An overhead trolley hangs from two slotted rails at four corners. This part joins the wheels inside the rail to the trolley's side member below. Positions are y along the rail from the trolley's centre and z up from the rail's underside.

- Rail: slot 27 wide through lips 22 thick; inside 84 wide, roof at z 100.
- Wheel axles, 22 across and held tight, at (480, 57) and (640, 57); counter-roller axle at (620, −35.6).
- Side member: flat against one face, two fitted 16 mm screws at (425, −55) and (520, −55); no rocking.
- Two side rollers on upright M8 studs, seats at z 4, y 422 and 698.
- Tow bar: two M8 screws at (678, −55) and (698, −55).
- A shock absorber's 25 mm plunger strikes the outer end at z 57.
- Room: y 380 to 729.
- Load: 5.8 kN down or 2.8 kN up, with the side member's centre 42.5 mm off the rail's.
- Indoors; 160 a year; identical at all corners.

The part is flat and has to pass a 27 mm slot, so I cut it from 15 mm S355 plate by laser. That leaves 6 mm each side. The offset load bends it with 5.8 kN × 42.5 mm = 246 N m. The neck in the slot is 236 mm wide, with a modulus of 8.85 cm³, so the stress is 28 MPa.

At the slot's mouth the plate widens to 320 mm. The two shoulders this makes at z 4 are the seats for the side rollers, tapped M8 down into the plate's edge. The neck's outer end stands square to the shock absorber.

Laser holes are not good enough for a tight axle or a screw that must stop rocking, so the 22 and 16 mm holes are reamed. All plates carry the roller and tow-bar threads, so one part fits every corner. Zinc plating protects it.

CAD program (OpenSCAD, mm):

```openscad
// Carriage plate, drawn lying flat: x is the brief's y along the rail, y is its height z, and z runs through the thickness.

$fn = 96;
eps = 0.01;

PITCH = 1.25; // M8
RAIL_Z = 4725;
RAIL_LIP = 22;
TROLLEY_Z = 4620;
SIDE_MEMBER = [70, 100, 6];
CARRIAGE_T = 15;
CARRIAGE_IN = 400;
CARRIAGE_OUT = 720;
CARRIAGE_LOW = -95;
CARRIAGE_TOP = 85;
CARRIAGE_LEDGE = 4;
CARRIAGE_STEP = 42;
CARRIAGE_BOLTS = [425, 520];
FITTED_D = 16;
WHEEL_D = 70;
WHEEL_YS = [480, 640];
COUNTER_Y = 620;
COUNTER_GAP = 0.6;
AXLE_D = 22;
GUIDE_IN = 22;
TOW_HOLES = [678, 698];
BOLT_UP = TROLLEY_Z + SIDE_MEMBER[1] / 2 - RAIL_Z;
WHEEL_UP = RAIL_LIP + WHEEL_D / 2;
AXLES = [for (y = WHEEL_YS) [y, WHEEL_UP], [COUNTER_Y, -WHEEL_D / 2 - COUNTER_GAP]];

function unit(v) = v / norm(v);

// The arc that rounds corner p, between its neighbours before and after.
function corner(before, p, after, r) =
    let (
        u = unit(before - p),
        v = unit(after - p),
        half = acos(u * v) / 2,
        centre = p + unit(u + v) * r / sin(half),
        start = p + u * r / tan(half) - centre,
        from = atan2(start[1], start[0]),
        turn = sign(cross(v, u)) * (180 - 2 * half),
        steps = ceil($fn / 4)
    )
    [for (i = [0:steps])
        let (t = from + turn * i / steps)
        centre + r * [cos(t), sin(t)]];

function xy(p) = [p[0], p[1]];

// A through hole at each of the points.
module hole(d, depth, points) {
    for (p = points)
        translate([p[0], p[1], -eps])
            cylinder(d = d, h = depth + 2 * eps);
}

// A hole that ends in the drill's point.
module blind_hole(d, depth) {
    translate([0, 0, -eps])
        cylinder(d = d, h = depth + eps);
    translate([0, 0, depth])
        cylinder(r1 = d / 2, r2 = 0, h = 0.3 * d);
}

// A blind thread, drilled three pitches deeper.
module tapped(d, depth) {
    translate([0, 0, -eps])
        cylinder(d = d, h = depth + eps);
    blind_hole(d - PITCH, depth + 3 * PITCH);
}

// A flat outline; a corner may carry its own radius as a third number.
module outline(points, radius) {
    n = len(points);
    polygon([
        for (i = [0:n - 1])
            let (p = points[i])
            each corner(xy(points[(i + n - 1) % n]), xy(p), xy(points[(i + 1) % n]),
                        len(p) > 2 ? p[2] : radius)
    ]);
}

GUIDE_YS = [CARRIAGE_IN + GUIDE_IN, CARRIAGE_OUT - GUIDE_IN];

a = CARRIAGE_IN + CARRIAGE_STEP;
b = CARRIAGE_OUT - CARRIAGE_STEP;

difference() {
    linear_extrude(CARRIAGE_T)
        outline([
            [CARRIAGE_IN, CARRIAGE_LOW, 15],
            [CARRIAGE_OUT, CARRIAGE_LOW, 15],
            [CARRIAGE_OUT, CARRIAGE_LEDGE],
            [b, CARRIAGE_LEDGE],
            [b, CARRIAGE_TOP, 8],
            [a, CARRIAGE_TOP, 8],
            [a, CARRIAGE_LEDGE],
            [CARRIAGE_IN, CARRIAGE_LEDGE]
        ], 3);
    hole(AXLE_D, CARRIAGE_T, AXLES);
    hole(FITTED_D, CARRIAGE_T, [for (y = CARRIAGE_BOLTS) [y, BOLT_UP]]);
    hole(8, CARRIAGE_T, [for (y = TOW_HOLES) [y, BOLT_UP]]);
    for (y = GUIDE_YS)
        translate([y, CARRIAGE_LEDGE, CARRIAGE_T / 2])
            rotate([90, 0, 0])
                tapped(8, 18);
}
```
